- Drives the rotor wheel of a toy quadcopter from a small motor.
- Wheel: acetal, 53 teeth, module 0.4, 20° pressure angle, profile shift -0.3, teeth thinned by 0.1 mm. Its axis is 13 mm away.
- Heights from the motor's top face: the wheel's teeth lie between 1.4 and 3.4 mm. The motor's 3 mm bearing nose rises 0.5 mm.
- Motor shaft: 1 mm steel with a knurled end, 5 mm long.
- Room: a bore 6.5 mm across, round the shaft.
- Load: 1.8 mN m at most, up to about 35,000 rpm, dry, with frequent starts.
- It should run quietly and cost very little.
- 400,000 a year.

The centres and the wheel leave 2 x 13 / 0.4 - 53 = 12 teeth. The tooth force is only 1.8 / 2.4 = 0.75 N, so a plastic gear will do. Nylon runs quietly and dry against acetal, and injection moulding gives finished teeth at this count.

Twelve standard teeth would be undercut at the root. A profile shift of +0.3 avoids that and matches the wheel's -0.3, so the centres stay at 13 mm. The teeth are thinned by 0.04 mm for backlash. The tips measure 5.8 mm across, which leaves over 0.3 mm to the bore around them.

The pinion is 3.6 mm long against the wheel's 2 mm. It can sit 0.9 mm above the motor's face, clear of the nose, and still cover the whole wheel. The extra length also gives the press fit more grip. The hole is 0.98 mm on the 1 mm shaft, with a cone at its lower end to start it straight.

CAD program (build123d, mm):

```python
"""Pinion. z = 0 is its lower end, 0.9 mm above the motor's top face."""

import math
from build123d import *

MODULE = 0.4
PINION_TEETH = 12
SHIFT = 0.3
PINION_THINNING = 0.04
MOTOR_SHAFT = 1
PINION_H = 3.6
SNUG = 0.02
LOW = (Align.CENTER, Align.CENTER, Align.MIN)


def polar(r, angle, x=0):
    return (x + r * math.cos(math.radians(angle)), r * math.sin(math.radians(angle)))


def toothed(teeth, shift, thinning):
    """The outline of a spur wheel with 20 degree involute teeth, one of them on +x."""
    pitch, pressure = MODULE * teeth / 2, math.radians(20)
    base, root, tip = pitch * math.cos(pressure), pitch - MODULE * (1.25 - shift), pitch + MODULE * (1 + shift) - 0.03
    involute = lambda a: math.tan(a) - a
    at_base = (MODULE * (math.pi / 2 + 2 * shift * math.tan(pressure)) - thinning) / (2 * pitch) + involute(pressure)
    half = lambda r: math.degrees(at_base - involute(math.acos(min(base / r, 1))))
    middle, edges = (root + tip) / 2, []
    for k in range(teeth):
        turn = 360 * k / teeth
        rise, fall = ([polar(r, turn + way * half(r)) for r in (root, middle, tip)] for way in (-1, 1))
        edges += [Edge.make_three_point_arc(*rise), Edge.make_line(rise[2], fall[2]), Edge.make_three_point_arc(*fall[::-1]), Edge.make_line(fall[0], polar(root, turn + 360 / teeth - half(root)))]
    return Face(Wire(edges))


with BuildPart() as pinion:
    extrude(toothed(PINION_TEETH, SHIFT, PINION_THINNING), amount=PINION_H, dir=(0, 0, 1))
    Hole((MOTOR_SHAFT - SNUG) / 2)
    Cone(MOTOR_SHAFT / 2 + 0.3, MOTOR_SHAFT / 2 - 0.1, 0.4, align=LOW, mode=Mode.SUBTRACT)

result = pinion.part
```
